This bolt locks a vacuum lifter's arm at quarter turns. Heights are from the top of the 8 mm index plate, whose 17 mm holes it drops into. It slides in a reamed 16 mm guide from 6 to 16 mm up, then through an 18 mm hole to 20 mm and a 12 mm hole between 52 and 56 mm. A spring of 15.4 mm outside and 13 mm inside pushes it down from the 52 mm face and is 28 mm long when locked. A 4 mm thick crank lifts it by a 4 mm cross pin, from 62 to 72 mm up; a roof lies at 78 mm. The lock holds 150 Nm at a radius of 119 mm, so 1,260 N across the bolt. Outdoors, 150 a year.

The side load acts in the index plate, about 10 mm below the guide. On a 15.75 mm nose, 1,260 N × 10 mm gives 33 MPa, so wear decides the material more than strength. I turn it from 42CrMo4 and harden only the tip of the nose; the slit upper end stays tough. A blackened finish holds oil.

The nose is 32.5 mm long. Locked, it reaches through the whole index plate, and lifted 10 mm it clears the plate by 1.5 mm. Its upper shoulder seats the spring. Above it an 11.75 mm stem passes through the spring and the 12 mm hole.

The top is slit 4.5 mm wide for the 4 mm crank, with a 3.98 mm cross hole that grips the pin. The hole is 5.5 mm below the end, so the 76 mm bolt stays 0.5 mm under the roof when raised. A 1 mm chamfer leads the nose into its hole.

CAD program (FreeCAD, mm):

```python
"""Plunger, nose down. The origin is the middle of the nose's end, 8.5 mm below the index plate's top when locked.

INDEX_Z and the other heights in the constants count from the lifter's cup lips, 126 mm below the index plate's top.
"""

import FreeCAD as App
import Part
from FreeCAD import Vector

INDEX_Z = 118
INDEX_T = 8
INDEX_TOP = INDEX_Z + INDEX_T
WEAR_T = 6
ROTOR_Z, ROTOR_T = INDEX_TOP + WEAR_T, 10
ARM_H = 40
ARM_Z = ROTOR_Z + ROTOR_T + ARM_H / 2
ARM_TOP = ARM_Z + ARM_H / 2
COVER_H = 25
COVER_T = 3
SHAFT_Z = ARM_TOP + (COVER_H - COVER_T) / 2
PLUNGER_D, PLUNGER_STEM, PLUNGER_PLAY, PLUNGER_LIFT = 16, 12, 0.25, 10
PLUNGER_Z, PLUNGER_NOSE, PLUNGER_SLOT, PLUNGER_CROWN = INDEX_Z - 0.5, 32.5, 12.5, 5.5
CROSS_PIN_HOLE = 3.98
CROSS_PIN_Z = SHAFT_Z - PLUNGER_LIFT / 2
PLUNGER_L = CROSS_PIN_Z + PLUNGER_CROWN - PLUNGER_Z
CRANK_T = 4
UP = Vector(0, 0, 1)
FAR = Vector(0, 1, 0)


def turned(profile):
    """Revolves (radius, height) corners about the Z axis."""
    points = [Vector(r, 0, z) for r, z in profile]
    face = Part.Face(Part.makePolygon(points + points[:1]))
    return face.revolve(Vector(0, 0, 0), UP, 360)


LEAD_IN = 0.5
NOSE_R, STEM_R = (PLUNGER_D - PLUNGER_PLAY) / 2, (PLUNGER_STEM - PLUNGER_PLAY) / 2
PLUNGER = [(0, 0), (NOSE_R - 1, 0), (NOSE_R, 1), (NOSE_R, PLUNGER_NOSE), (STEM_R, PLUNGER_NOSE), (STEM_R, PLUNGER_L - LEAD_IN), (STEM_R - LEAD_IN, PLUNGER_L), (0, PLUNGER_L)]
CLEVIS_W = CRANK_T + 0.5

plunger = turned(PLUNGER)
slot = Part.makeBox(PLUNGER_D, CLEVIS_W, PLUNGER_SLOT, Vector(-PLUNGER_D / 2, -CLEVIS_W / 2, PLUNGER_L - PLUNGER_SLOT))
plunger = plunger.cut(slot)
pin_hole = Part.makeCylinder(CROSS_PIN_HOLE / 2, 2 * PLUNGER_D, Vector(0, -PLUNGER_D, PLUNGER_L - PLUNGER_CROWN), FAR)
plunger = plunger.cut(pin_hole)

result = plunger.removeSplitter()
Part.show(result)
```
